The owner of a cleaning robot opens this lid by hand to lift out the dust bin. Positions are from the floor under the robot's centre, x to the tail, z up.

- Closed, it rests on a deck at z 77.5; its top is level with a fixed panel at z 80, whose edge is at x -70.75, with a 0.4 mm bevel along its top.
- It turns 95° about an axis at x -82, z 70.5.
- Two hinge arms at y ±95 carry it. Their flat feet, 14 wide, reach from x -66.5 to -52 at z 77.5. Each foot has two notches, 2.1 wide, 3 mm to either side of its middle and open to the tail.
- Behind x 0 a groove round the deck, radius 156.5 to 163.8, has its floor at z 74.7. Ahead of it a bumper's top is at z 75.5.
- The shell's rim dips to z 75.5 at the tail, for a finger.
- A turret stands at x -83. Its radius is 46.7 up to z 79.6, and about 37.5 from there to its top at z 97.
- Yearly need: 100,000.

The seam decides the front edge. A square edge 2.5 mm thick would swing about 1 mm into the fixed panel, because its lower corner moves forward as it rises. The edge therefore leans back by 1.4 mm over the plate's lower 2 mm, and a 0.5 mm seam is enough.

The lid is moulded in ABS and painted. Its plate is 2.5 mm thick. A 2 mm skirt at radius 162.5 stiffens the rim and ends at z 76, 1.3 mm above the groove's floor and 0.5 mm above the bumper. The turret opening has 48.2 mm radius.

At the tail a spherical blister rises 1.9 mm. It is hollow below, so a finger finds about 3.9 mm between lid and rim. Two 2 mm studs enter the notches of each hinge foot and place it while the glue sets. Every feature opens up or down, so two mould halves suffice.

The model, in CadQuery:

```python
"""Lid."""

import cadquery as cq

WALL = 2.5
THIN = 2
DECK = 77.5
TOP = 80
TOP_R = 162.5
TURRET_X = -83
HOLE_R = 48.2
SURROUND_R = 53.5
SEAM_X, SEAM_GAP, SKIRT_Z = -70.5, 0.5, 76
LIP_X, LIP_R, LIP_RISE = 167, 40, 2.3
HINGE_Y = 95
FOOT_X1 = -52
SIDES = (-1, 1)  # left, right


def spin(plane, points, at=(0, 0)):
    """A half section (r, z), revolved about an upright axis."""
    return (
        cq.Workplane(plane, origin=(*at, 0))
        .polyline(points)
        .close()
        .revolve(360, (0, 0, 0), (0, 1, 0))
    )


def grey_top():
    """The whole grey disc with its skirt, from which panel and lid are parted."""
    top = spin("YZ", [
        (0, DECK),
        (TOP_R - THIN, DECK),
        (TOP_R - THIN + 0.1, SKIRT_Z),
        (TOP_R, SKIRT_Z),
        (TOP_R - 0.1, TOP - 0.6),
        (TOP_R - 0.8, TOP),
        (0, TOP),
    ])
    hole = spin("XZ", [
        (0, DECK - 1),
        (HOLE_R, DECK - 1),
        (HOLE_R, TOP - 1.6),
        (HOLE_R + 1.2, TOP - 0.4),
        (SURROUND_R - 0.3, TOP - 0.4),
        (SURROUND_R, TOP),
        (SURROUND_R, TOP + 1),
        (0, TOP + 1),
    ], at=(TURRET_X, 0))
    return top.cut(hole)


edge, ball = SEAM_X + SEAM_GAP / 2, (LIP_X, 0, TOP + LIP_RISE - LIP_R)
ball_plane = cq.Plane(origin=ball, xDir=(0, 0, -1), normal=(1, 0, 0))

behind_seam = (
    cq.Workplane("XZ")
    .polyline([
        (-200, SKIRT_Z - 1),
        (edge + 3.1, SKIRT_Z - 1),
        (edge, TOP - 0.5),
        (edge + 0.03, TOP + 1),
        (-200, TOP + 1),
    ])
    .close()
    .extrude(200, both=True)
)

# finger lip
lip = cq.Workplane(ball_plane).sphere(LIP_R).intersect(
    cq.Workplane("XY", origin=(0, 0, TOP - 1)).circle(TOP_R - 0.9).extrude(6)
)

# studs that locate the hinge arms
studs = (
    cq.Workplane("XY", origin=(0, 0, DECK - THIN))
    .pushPoints([(FOOT_X1 - 2.2, s * HINGE_Y + d) for s in SIDES for d in (-3, 3)])
    .circle(1)
    .extrude(THIN + 0.5)
)

result = (
    grey_top()
    .cut(behind_seam)
    .union(lip)
    .cut(cq.Workplane(ball_plane).sphere(LIP_R - WALL))
    .union(studs)
)
```
